A control cabinet, 1,200 mm wide, 780 mm deep and 425 mm high, surrounds a robot arm's pedestal on a steel deck. This part forms its top and ends. The origin is the arm's axis at deck level; the cabinet runs from x = −700 to 500.

- Front and back walls of 1.9 mm sheet are welded on.
- Deck: M6 threads at x = −666 and 466, y = −300, −100 and 80.
- Pedestal pad: 192 mm across; it must not touch. A foam ring round it, 198 to 220 mm across, seals against the underside of the top.
- Two equipped backplates, 472 and 272 mm wide and up to 135 mm deep, are lifted out upward on either side of the arm. Lids of 548 x 768 and 348 x 768 mm cover the ways, with M4 screws.
- Cover plate round the arm: six M6 screws at x = ±122, y = 0 and ±250.
- Left end: a push handle and bumpers, on eight M6 screws.
- Right end: a 22 mm main switch.
- Dusty hall; 120 a year.

I fold top, both ends and the feet from one sheet of 1.9 mm DC01. The top corners then have no seams to weld or to let in dust. The blank is about 2.1 m long and 776 mm wide, so the front and back walls close over its edges to make 780 mm.

The feet turn inward by 45 mm and have 7.5 mm holes for the M6 deck screws, which lets the welded cabinet settle on its threads.

The top has openings of 504 x 724 and 304 x 724 mm. Both backplates pass through, and a 22 mm border stays under each lid for its foam and screws. A 197 mm hole keeps the sheet 2.5 mm off the arm's pad.

Sheet this thin holds no thread, so the holes for handle, bumpers, cover plate and lids are sized for pressed-in nuts. The main switch has a plain 22.3 mm hole.

The part in CadQuery (millimetres):

```python
"""Hood. Top, both ends and the feet, in one sheet. The backplates go in and out through its two openings. Z = 0 lies 200 below the deck."""

import cadquery as cq

CLINCH = {4: (5.4, 7.9, 2), 6: (8.7, 11, 4)}  # self-clinching nuts: hole, body, height
BASE_PAD_D = 192
THIN = 1.9
DECK_Z = 200
ARM_PLATE, ARM_PLATE_SCREWS = (290, 560), (244, 250)
CAB_X, CAB_Y, CAB_TOP, CAB_FOOT = (-700, 500), 390, 625, 45
GAP = 3
LID_Y = 384
LID_IN = 4
LID_LAP = 22
MAIN_SWITCH_AT = (-246, 560)
POCKET_Y = 280
POCKET_Z = (370, 498)
CHEEK_Y = 270
CHEEK_Z = (186, 220, 362)
PANEL_HOLE = 22.3  # for 22 mm buttons, IEC 60947-5-1


class LeftLid:
    """Its limits, and where along y its screws stand."""
    X, SCREWS_Y = (CAB_X[0] + LID_IN, -ARM_PLATE[0] / 2 - GAP), (-345, 0, 345)


class RightLid:
    X, SCREWS_Y = (ARM_PLATE[0] / 2 + GAP, CAB_X[1] - LID_IN), (-230, 230)


def cabinet_feet():
    return [(x, y) for x in (CAB_X[0] + CAB_FOOT - 11, CAB_X[1] - CAB_FOOT + 11) for y in (-300, -100, 80)]


def arm_plate_screws():
    return [(x * ARM_PLATE_SCREWS[0] / 2, y * ARM_PLATE_SCREWS[1]) for x in (-1, 1) for y in (-1, 0, 1)]


def pocket_screws():
    return [(y * (POCKET_Y + 18), z) for y in (-1, 1) for z in (POCKET_Z[0] + 20, POCKET_Z[1] - 20)]


CHEEK_SCREWS, CHEEK_EAR = (CHEEK_Z[1] + 25, CHEEK_Z[2] - 25), 19


def cheek_screws():
    return [(y + CHEEK_EAR, z) for y in (-CHEEK_Y, CHEEK_Y - 2 * CHEEK_EAR) for z in CHEEK_SCREWS]


def lid_screws(lid):
    return [(x, y) for x in (lid.X[0] + LID_LAP / 2, lid.X[1] - LID_LAP / 2) for y in lid.SCREWS_Y]


(x0, x1), half = CAB_X, CAB_Y - THIN
middle = (x0 + x1) / 2
width, height = x1 - x0, CAB_TOP - DECK_Z

# The folded sheet, open between the feet
inside = (
    cq.Workplane("XY", origin=(middle, 0, DECK_Z + height / 2))
    .box(width - 2 * THIN, 2 * half, height - 2 * THIN)
    .edges("|Y")
    .fillet(THIN)
)
between_feet = cq.Workplane("XY", origin=(middle, 0, DECK_Z)).rect(width - 2 * CAB_FOOT, 2 * half).extrude(2 * THIN)
hood = (
    cq.Workplane("XY", origin=(middle, 0, DECK_Z + height / 2))
    .box(width, 2 * half, height)
    .edges("|Y")
    .fillet(2 * THIN)
    .cut(inside)
    .cut(between_feet)
)

# Holes in the feet and the ends
deck = cq.Workplane("XY", origin=(0, 0, DECK_Z))
left = cq.Workplane("YZ", origin=(x0, 0, 0))
right = cq.Workplane("YZ", origin=(x1, 0, 0))
hood = (
    hood.cut(deck.pushPoints(cabinet_feet()).circle(7.5 / 2).extrude(THIN))
    .cut(left.pushPoints(pocket_screws() + cheek_screws()).circle(CLINCH[6][0] / 2).extrude(THIN))
    .cut(right.pushPoints([MAIN_SWITCH_AT]).circle(PANEL_HOLE / 2).extrude(-THIN))
)

# Holes in the top
hood = hood.cut(
    cq.Workplane("XY", origin=(0, 0, CAB_TOP)).circle((BASE_PAD_D + 5) / 2).extrude(-THIN)
).cut(
    cq.Workplane("XY", origin=(0, 0, CAB_TOP))
    .pushPoints(arm_plate_screws())
    .circle(CLINCH[6][0] / 2)
    .extrude(-THIN)
)
for lid in (LeftLid, RightLid):
    opening = (
        cq.Workplane("XY", origin=(sum(lid.X) / 2, 0, CAB_TOP))
        .rect(lid.X[1] - lid.X[0] - 2 * LID_LAP, 2 * (LID_Y - LID_LAP))
        .extrude(-THIN)
        .edges("|Z")
        .fillet(5)
    )
    screws = (
        cq.Workplane("XY", origin=(0, 0, CAB_TOP))
        .pushPoints(lid_screws(lid))
        .circle(CLINCH[4][0] / 2)
        .extrude(-THIN)
    )
    hood = hood.cut(opening).cut(screws)

result = hood
```
